- The job is grip: bite into a 316 tube and hold it against 2.2 kN of pull-out. Another ferrule in front does the sealing, so this one stays out of the gas.
- Datum: the front ferrule's rear rim, positive towards the nut.
- Front ferrule: a 45 degree conical mouth, 7.8 mm at 0, narrowing to 6.5 mm at -0.65.
- Nut: a drive wall sloping 15 degrees from square, its outer part further forward. At 7.3 mm diameter it stands at +2.55 finger tight. A 9.0 mm pocket lies in front of it.
- Tube: 6.35 mm within 0.13, pushed in from the nut side while the ferrule lies loose.
- The nut closes on the front ferrule by about 1 mm at make-up, and the joint must stay sprung.
- No supplier can case-harden 300-series stainless.
- 5,000 a year.

Biting 316 takes a nose much harder than the tube. As 316 itself cannot be case-hardened here, and this ring stays dry, I use 17-4PH in the tough H1150 condition with a nitrided nose.

The nose is 6.9 mm across with 35 degree flanks. In the 45 degree mouth its outer corner touches first and is forced inward. The bore's front edge is left sharp to bite. Behind it a waist of 7.6 mm over the 6.5 mm bore has an 0.55 mm wall, which can bow, take up travel and stay sprung.

The 8.8 mm rim is guided in the pocket with 0.1 mm a side. Its drive face matches the nut's slope, which also presses the rear towards the tube. A lead-in opening to 7.0 mm lets the tube lift a slack ring.

It is turned from both ends so that no parting burr remains, and it is not tumbled, which would dull the edge.

The model, in OpenSCAD:

```openscad
// Back ferrule. z = 0 is its nose, which finger tight stands at -0.45 from the front ferrule's rear rim; z rises
// towards the nut.

$fn = 96;

TUBE_D = 6.35;  // 1/4 inch tube, ASTM A269, within 0.13
SOCKET_D = TUBE_D + 0.15;  // takes the 1/4 inch tube
FERRULE_BORE = SOCKET_D;
FERRULE_TIP_D = 6.9;
BACK_D = 8.8;
BACK_L = 3.0;
BACK_NOSE_ANGLE = 35;  // the bore's front edge stays sharp
WAIST_D = 7.6;
WAIST_END = 2.0;
RIM_ANGLE = 30;  // the rim stays clear of the front ferrule when swaged
LEAD_IN_D = 7.0;
LEAD_IN_ANGLE = 30;  // by which the tube lifts a slack back ferrule
DRIVE_D = 7.3;  // where the drive face begins
DRIVE_ANGLE = 15;  // its slope and that of the nut's wall
BACK_NOSE_L = (WAIST_D - FERRULE_TIP_D) / 2 / tan(BACK_NOSE_ANGLE);
RIM_FROM = WAIST_END + (BACK_D - WAIST_D) / 2 * tan(RIM_ANGLE);
LEAD_IN_L = (LEAD_IN_D - FERRULE_BORE) / 2 / tan(LEAD_IN_ANGLE);
eps = 0.01;

// The length of a cone between two diameters, at an angle from the end face.
function rise(d0, d1, angle) = (d1 - d0) / 2 * tan(angle);

// How far the drive face has fallen toward the nose at a diameter.
function drive_drop(d) = rise(DRIVE_D, d, DRIVE_ANGLE);

// The half section between the axis and an outline of [diameter, z].
module profile(outline) {
    polygon(concat(
        [[0, outline[0][1]]],
        [for (p = outline) [p[0] / 2, p[1]]],
        [[0, outline[len(outline) - 1][1]]]
    ));
}

module ferrule() {
    difference() {
        rotate_extrude()
            profile([
                [FERRULE_TIP_D, 0],
                [WAIST_D, BACK_NOSE_L],
                [WAIST_D, WAIST_END],
                [BACK_D, RIM_FROM],
                [BACK_D, BACK_L - drive_drop(BACK_D)],
                [DRIVE_D, BACK_L]
            ]);
        // bore and lead-in
        rotate_extrude()
            profile([
                [FERRULE_BORE, -eps],
                [FERRULE_BORE, BACK_L - LEAD_IN_L],
                [LEAD_IN_D, BACK_L],
                [LEAD_IN_D, BACK_L + eps]
            ]);
    }
}

ferrule();
```
